A saw's crosscut fence has a tube that pulls out of its end to lengthen it. The tube's outer end needs a cap, which also covers the end of the fence when the tube is pushed home.

- Tube: extruded aluminium, 60 x 30 mm outside and 56 x 26 mm inside, with the usual tolerances of an extrusion. The cap must hold in it by its own grip and need no tools to fit.
- Fence: 76 x 70 mm outside, concentric with the tube, with outer walls of at least 3.5 mm. The cap stops against its end face when the tube is pushed in by hand.
- Boards lie against the fence and level with its underside, so nothing may stand out past the fence's outline.
- Indoors, with wood dust.
- 300 a year.

The cap is one ABS moulding: a head that covers the fence's end and a hollow plug that grips the tube.

The head measures 75 x 69 mm, which keeps it 0.5 mm inside the fence's outline all round. It is 5 mm thick but cored from behind to a front of 2.5 mm, to avoid sink marks. The rim that remains is 2.2 mm wide and lands on the fence's outer walls when the tube is pushed home.

The plug reaches 15 mm into the tube. It is 0.4 mm smaller than the nominal bore, so it also enters a tight extrusion. Six small ribs take up the difference. They start flush with the bore near the tip and stand about 0.2 mm proud at the tube's mouth, where they crush as the cap is pressed in.

Everything draws along one axis with 1 degree of draft. A plain two-plate tool without slides is enough, which matters at 300 a year.

The part in OpenSCAD (millimetres):

```openscad
// Telescope cap.

$fn = 96;

fence_w = 76;
fence_h = 70;
chamber_w = 56;
chamber_h = 26;

head_t = 5;
ceiling = 2.5;      // underside of the head's plate
plug_end = -15;
taper = 1;
fillet_r = 0.7;
fillet_steps = 12;
eps = 0.01;

slope = tan(taper);
plug_l = ceiling - plug_end;

// Fillet between a tapered wall and the ceiling, from wall to ceiling:
// [distance from the wall's top edge, z]
fillet_arc = [
    for (i = [0 : fillet_steps])
        let (a = taper + (90 - taper) * i / fillet_steps)
        [fillet_r * ((1 - sin(taper)) / cos(taper) - cos(a)),
         ceiling - fillet_r * (1 - sin(a))]
];

// Rounded rectangle w by h whose outline follows a convex profile of
// [outward offset, z] points, from the bottom up
module rounded_block(w, h, r, profile) {
    top = profile[len(profile) - 1][1];
    hull()
        for (x = [-1, 1], y = [-1, 1])
            translate([x * (w / 2 - r), y * (h / 2 - r), 0])
                rotate_extrude()
                    polygon(concat(
                        [[0, profile[0][1]]],
                        [for (p = profile) [r + p[0], p[1]]],
                        [[0, top]]
                    ));
}

// Tapered hollow, open at z = bottom, with a filleted ceiling
module hollow(w, h, r, bottom) {
    rounded_block(w, h, r, concat(
        [[eps * slope, bottom - eps]],
        [for (p = fillet_arc) [-(ceiling - bottom) * slope - p[0], p[1]]]
    ));
}

module head() {
    difference() {
        rounded_block(fence_w - 1, fence_h - 1, 4,
                      [[0, 0], [-head_t * slope, head_t]]);
        hollow(fence_w - 1 - 2 * 2.2, fence_h - 1 - 2 * 2.2, 4 - 2.2, 0);
    }
}

module plug(w, h) {
    root = ceiling + 0.5;   // runs up into the plate
    rounded_block(w - 0.4, h - 0.4, 2.5,
                  [[-plug_l * slope, plug_end], [0, ceiling], [0, root]]);
    // flare into the ceiling
    for (i = [0 : fillet_steps - 1])
        rounded_block(w - 0.4, h - 0.4, 2.5,
                      [fillet_arc[i], fillet_arc[i + 1],
                       [fillet_arc[i + 1][0], root]]);
}

module rib() {
    translate([0, 0, -12])
        cylinder(h = 15, r1 = 0.6, r2 = 0.9);
}

// A cored head on a hollow plug, for a chamber w by h.
// Its ribs crush to take up the extrusion's tolerance.
module fence_cap(w, h) {
    difference() {
        union() {
            head();
            plug(w, h);
        }
        hollow(w - 3.6, h - 3.6, 1.6, plug_end);
    }
    for (x = [-w / 4, w / 4], y = [-(h / 2 - 0.6), h / 2 - 0.6])
        translate([x, y, 0]) rib();
    for (x = [-(w / 2 - 0.6), w / 2 - 0.6])
        translate([x, 0, 0]) rib();
}

fence_cap(chamber_w, chamber_h);
```
